A safety scanner sits ahead of a tug's front wall inside a round steel guard. This part carries both, about 4 kg together.

Datum: the guard's vertical axis, 93.5 mm ahead of the wall; heights from the floor.
- Wall: four 6.6 mm holes, 18 mm each side of centre, 180 and 216 mm up, with screws from behind. A 16 mm cable hole lies at the centre, 198 mm up.
- Guard: 170 mm inside diameter, lower edge at 151 mm. It is open by 50° toward the wall and lowered on from above.
- Two lugs in the guard rest at 157 mm, 71 mm left and right, and take M5 screws from below.
- The scanner's cradle stands at 157 mm on two M5 screws from above, 25 mm left and right, 3 mm ahead of the datum.
- A bumper's screw heads end at 138.4 mm.
- A sheet band hangs ahead of the wall from 232 mm up, its outer face 4.5 mm from the wall.

Build 120 a year.

The part is one piece of 6 mm S235, laser cut and bent once: a round floor for the scanner, a neck and an upright flange against the wall.

Thread depth sets the thickness. Six millimetres gives M6 in the flange a full diameter and holds the cradle's M5 screws, so no loose nuts sit inside the guard. The weight alone asks little: 40 N × 93.5 / 408 = 9 MPa in the neck.

The floor is 169 mm across and leaves 0.5 mm all round inside the guard. The guard's opening is 71.8 mm wide at its inner face, so a 68 mm neck passes with 1.9 mm at each side. The flange stands 79 mm high, enough for both rows of screws with the cable hole between them, and ends at 230 mm, 2 mm below the band. Threads are masked when it is painted.

The model, in CadQuery:

```python
"""Scanner shelf. Its origin lies on the guard's axis at the shelf's underside, 151 mm above the ground; +y points to the wall."""

from math import cos, radians, sin
import cadquery as cq

BAND_T = 2
BAND_GAP = 2.5
TUB_FRONT = BAND_T + BAND_GAP
LEAD_PORT = 16
DRUM_R = 88
DRUM_Y = -89
DRUM_Z = 151
DRUM_T = 3
SHELF_T, SHELF_NECK, SHELF_TOP, SHELF_SCREW_X, SHELF_SCREW_ZS, SCANNER_LEAD_Z = 6, 68, 230, 18, (180, 216), 198
LUG_X = 71
SCANNER_Y = -92
CRADLE_SCREWS = 50
CLEAR = {3: 3.4, 4: 4.5, 5: 5.5, 6: 6.6, 8: 9, 10: 11, 12: 13.5}


def flange(middle, width, height, t):
    """A wall bent up, inside radius t, from the edge of a plate that lies on z = 0."""
    c, s = cos(radians(45)), sin(radians(45))
    return (
        cq.Workplane("YZ", origin=middle)
        .moveTo(0, 0)
        .threePointArc((2 * t * c, 2 * t * (1 - s)), (2 * t, 2 * t))
        .lineTo(2 * t, height)
        .lineTo(t, height)
        .lineTo(t, 2 * t)
        .threePointArc((t * c, t * (2 - s)), (0, t))
        .close()
        .extrude(width / 2, both=True)
    )


back = TUB_FRONT - DRUM_Y
bend = back - 2 * SHELF_T

plate = (
    cq.Workplane("XY")
    .circle(DRUM_R - DRUM_T - 0.5)
    .extrude(SHELF_T)
    .union(cq.Workplane("XY").box(SHELF_NECK, back, SHELF_T, centered=(True, False, False)))
    .cut(cq.Workplane("XY", origin=(0, bend, 0)).box(2 * DRUM_R, DRUM_R, SHELF_T, centered=(True, False, False)))
)
shelf = plate.union(flange((0, bend, 0), SHELF_NECK, SHELF_TOP - DRUM_Z, SHELF_T))

plate_holes = (
    cq.Workplane("XY")
    .pushPoints([(-LUG_X, 0), (LUG_X, 0)])
    .circle(CLEAR[5] / 2)
    .extrude(SHELF_T)
    .pushPoints([(s * CRADLE_SCREWS / 2, SCANNER_Y - DRUM_Y) for s in (1, -1)])
    .circle(5 / 2)
    .extrude(SHELF_T)
)
wall_holes = (
    cq.Workplane("XZ", origin=(0, back, 0))
    .pushPoints([(s * SHELF_SCREW_X, z - DRUM_Z) for s in (1, -1) for z in SHELF_SCREW_ZS])
    .circle(6 / 2)
    .extrude(SHELF_T)
    .pushPoints([(0, SCANNER_LEAD_Z - DRUM_Z)])
    .circle(LEAD_PORT / 2)
    .extrude(SHELF_T)
)

result = shelf.cut(plate_holes).cut(wall_holes)
```
